Power and emergency-stop cap for a small quadcopter, pressed by a fingertip. Heights are in mm from the underside of the roof, up positive.

- Roof: 1.0 thick, with a 6.4 hole. A flat object lying on the roof must not press the cap.
- Switch: centred below the hole on a circuit board at -4.3. Its body is 3 x 2.5 and ends at -3.1; its plunger, 1.5 across, ends at -2.7 and travels 0.2 at 1.5 N.
- During assembly the cap is set on the switch before the roof goes on, and must stay there unaided. Afterwards it can't fall out.
- The roof may not preload the switch, whatever the tolerances.
- 200,000 a year.

The cap has to stand on a tiny switch before anything holds it. A skirt does that: it reaches down to -3.75 mm, 0.65 mm past the top of the switch's body, and its 4.1 mm inside just clears the body's corners. A central stem, 1.4 mm across at its end, rests on the plunger.

The crown is 6.0 mm across in the 6.4 mm hole, and ends 0.3 mm below the roof's surface, out of reach of a flat object. A 7.6 mm flange under the roof keeps the cap in. It sits 0.3 mm below the underside, so height errors up to that amount never load the switch.

The emergency stop sets the skirt's length. When the quadcopter is upside down, the cap drops 0.3 mm against the roof, and 0.35 mm of the skirt still overlaps the switch's body. With a skirt 0.3 mm shorter, only 0.05 mm would: if the roof is more than that too high, such a rim can slip sideways onto a corner of the body and block the press. At -3.75 mm, the skirt stays round the body with the roof up to 0.3 mm too high, and clears the board by 0.35 mm when pressed.

All of it is round about one axis, so a plain two-part mould makes it in ABS, parted at the top of the flange.

The model, in CadQuery:

```python
"""Button. Power button."""

import cadquery as cq

WALL = 1.0
ROOF = 27
BUTTON_D = 6
BUTTON_FLOAT = 0.3
BUTTON_SUNK = 0.3
BOARD, SWITCH_HIGH = 0.8, 1.6
FLIGHT_Z = 20.9

r, top = BUTTON_D / 2, WALL - BUTTON_SUNK
stem = FLIGHT_Z + BOARD + SWITCH_HIGH - (ROOF - WALL)
skirt, flange = stem - 1.05, -BUTTON_FLOAT - 0.9  # the skirt stays round the switch's body when the cap drops against the roof

result = (
    cq.Workplane("XZ")
    .polyline([
        (0, stem), (0.7, stem), (0.8, top - WALL), (r - 1, top - WALL),
        (r - 0.94, skirt), (r - 0.04, skirt), (r, flange), (r + 0.8, flange),
        (r + 0.8, -BUTTON_FLOAT), (r, -BUTTON_FLOAT), (r, top - 0.3), (r - 0.3, top), (0, top),
    ])
    .close()
    .revolve(360, (0, 0), (0, 1))
)
```
